Fibre tubes run past a small brass post in a patch panel's drawer and must not rub on its edges. We want a soft cover for the post's top.

Measured from the post's shoulder, the top is a round spigot 9 mm in diameter and 4.5 mm high, with a 0.5 mm chamfer and an open threaded hole. The shoulder itself is a hexagon, 10 mm across flats. The cover sits on it.

A technician pulls the cover off by hand to reach the clamp screw in the hole, and pushes it back on. It must stay on by itself between -40 and +50 °C. There is ample room above. 8,000 are needed each year.

Silicone stays soft at -40 °C and needs no fastener if it is stretched. The bore is 8.4 mm, so a 9 mm spigot stretches it by 7 per cent and it grips.

Outside it is 11.5 mm across, about the width of the hexagon's corners, and 8 mm tall, enough to hold between two fingers. The top edge is rounded to R3, so a tube slides over it. The wall is 1.55 mm and the top 1.4 mm, nearly even, and the bore's inner corner is rounded to follow the outside.

The bore is 6.6 mm deep, 2.1 mm more than the spigot, so the rim reaches the shoulder before the top touches.

It is compression moulded. With one open end and no undercut, it peels off a plain core, and the mould parts at the rim.

The part in FreeCAD (millimetres):

```python
"""Post cap."""

import FreeCAD as App
import Part
from FreeCAD import Vector

CAP_D, CAP_H, CAP_R = 11.5, 8, 3
CAP_TOP, CAP_BORE = 1.4, 8.4  # stretched over the spigot


def rounded_cylinder(radius, height, fillet):
    """Cylinder standing on XY with its top edge rounded."""
    body = Part.makeCylinder(radius, height)
    top = [
        e
        for e in body.Edges
        if all(abs(v.Point.z - height) < 1e-6 for v in e.Vertexes)
    ]
    return body.makeFillet(fillet, top)


bore = rounded_cylinder(CAP_BORE / 2, CAP_H - CAP_TOP, CAP_R - CAP_TOP)

cap = rounded_cylinder(CAP_D / 2, CAP_H, CAP_R).cut(bore)

result = cap
Part.show(result)
```
